A moulded plastic handle has to be screwed to a steel lever rod and stay in line with it. This part makes the thread.

Datum: the flat end of the handle's neck. The neck is round, 27 mm in diameter, and solid for the first 30 mm. Its edge at the datum is rounded with a radius of 3.5 mm, which leaves a flat 20 mm across. The rod has an M10 thread and comes up from below. Its end must be able to stand 14 mm inside the neck, and an M10 nut, 16 mm across flats, then locks it. The nut must not press on plastic, which would creep.

A hand loads the handle with 80 N, 115 mm above the datum, in both directions, and may twist it. The plastic is injected round this part, and none may get into the thread. Two go into each press, so 2,000 a year.

Eighty newtons at 115 mm is 9.2 N·m, and the plastic has to take it from the sides of the insert. With a body 19 mm in diameter and 27 mm long, the pressure at its ends is about 9,200/(19 × 27²/6) = 4 MPa, which is mild for a moulded plastic. It also leaves 4 mm of wall in the neck, except in the first 3.5 mm, where the rounded edge thins it to 0.5 mm at the datum.

The part is turned from free-cutting steel and zinc plated. The body, drawn as a plain cylinder, is knurled against twisting.

A collar 15 mm in diameter stands 4 mm out of the neck. The lock nut tightens against this steel face, so the plastic carries no clamping force.

The M10 thread is 21 mm deep from the collar's face; the rod uses 18 mm of it. The hole is blind, with 5.5 mm of steel beyond the drilled depth, so the melt cannot reach the thread from inside the handle.

The part in FreeCAD (millimetres):

```python
"""Handle insert, drawn without its knurl, with a blind M10 thread; its collar meets the lock nut.

The origin lies on the flat end of the neck. z points out of the neck, so the part is drawn upside down.
"""

import FreeCAD as App
import Part
from FreeCAD import Vector

PITCH = {3: 0.5, 4: 0.7, 5: 0.8, 6: 1, 8: 1.25, 10: 1.5}
ROD_D = 10
COLLAR_D = 15
COLLAR_H = 4
INSERT_D = 19
INSERT_L = 27
INSERT_THREAD = 21


def core(d):
    return round(d - PITCH[d] + 0.01, 1)


def drilled(d, depth):
    return depth + 3 * PITCH[d]


def tapped(shape, top, d, depth):
    """A blind thread, and its drilled hole beyond."""
    down = Vector(0, 0, -1)
    thread = Part.makeCylinder(d / 2, depth, top, down)
    drill = Part.makeCylinder(core(d) / 2, drilled(d, depth), top, down)
    return shape.cut(thread.fuse(drill))


body = Part.makeCylinder(INSERT_D / 2, INSERT_L, Vector(0, 0, -INSERT_L))
collar = Part.makeCylinder(COLLAR_D / 2, COLLAR_H)
blank = body.fuse(collar)

result = tapped(blank, Vector(0, 0, COLLAR_H), ROD_D, INSERT_THREAD).removeSplitter()
Part.show(result)
```
